Background: a lamp unit rolls through a freshly inflated sewer liner on twin wheels. The inner film tears easily and reaches 120 °C.

- The wheel turns on a fixed stainless journal, 11.8 mm in diameter and 34.6 long, between an axle block and a 24 mm cap. The cap is 2.5 thick and held by an M6 button screw with a 3.3 mm head.
- The wheels' middles are 106 mm apart, and the block between them is 65.4 wide.
- Nothing hard should stand out beyond the wheel's outer face by more than a few tenths.
- Diameter 140 to 180: less lets the folded unit's lamps come too near the floor, more gets too tight for the manhole.
- Up to 470 N on one wheel, at no more than 5 m/min.
- No grease on the liner. Wet, with side knocks.
- 480 wheels a year.

At 5 m/min a 150 mm wheel turns at only 11 rpm, and 470 N on an 11.8 × 34 bore is 1.2 MPa. A dry plastic bore can bear that, so there is no bearing and no grease. Glass-filled nylon keeps its shape at 120 °C and takes side knocks. At 480 a year it is turned from rod, without a mould.

The tread is 40 mm wide, with 10 mm shoulders so that no edge cuts the film. The bore is 12, which leaves 0.2 mm of play.

One side of the hub is sunk by 6 mm. The cap and nearly all of the screw head disappear in it, and the hub is left 34 mm long on its 34.6 mm journal. Between hub and rim the wheel is cut down to an 8 mm web with six 26 mm holes, to save weight at the far end of a long leg.

The part in CadQuery (millimetres):

```python
"""Wheel."""

import cadquery as cq

WHEEL_D = 150
WHEEL_WIDE = 40
WHEEL_SHOULDER = 10
HUB_D, HUB_SUNK, RIM_BORE, WEB, WEB_FILLET, WEB_HOLE, WEB_CIRCLE = 24, 6, 128, 8, 3, 26, 76
AXLE_D = 12


def wheel_blank():
    half = WHEEL_WIDE / 2
    return (
        cq.Workplane("XY")
        .circle(WHEEL_D / 2)
        .extrude(half, both=True)
        .edges("%CIRCLE")
        .fillet(WHEEL_SHOULDER)
        .faces(">Z")
        .workplane(origin=(0, 0, 0))
        .hole(AXLE_D)
    )


half = WHEEL_WIDE / 2
recess = (
    cq.Workplane("XY", origin=(0, 0, WEB / 2))
    .circle(RIM_BORE / 2)
    .circle(HUB_D / 2)
    .extrude(half)
    .faces("<Z")
    .edges()
    .fillet(WEB_FILLET)
)

result = (
    wheel_blank()
    .cut(recess)
    .cut(recess.mirror("XY"))
    .faces(">Z")
    .workplane(origin=(0, 0, 0))
    .hole(2 * HUB_D, HUB_SUNK)
    .faces(">Z")
    .workplane(origin=(0, 0, 0))
    .polarArray(WEB_CIRCLE / 2, 0, 360, 6)
    .hole(WEB_HOLE)
)
```
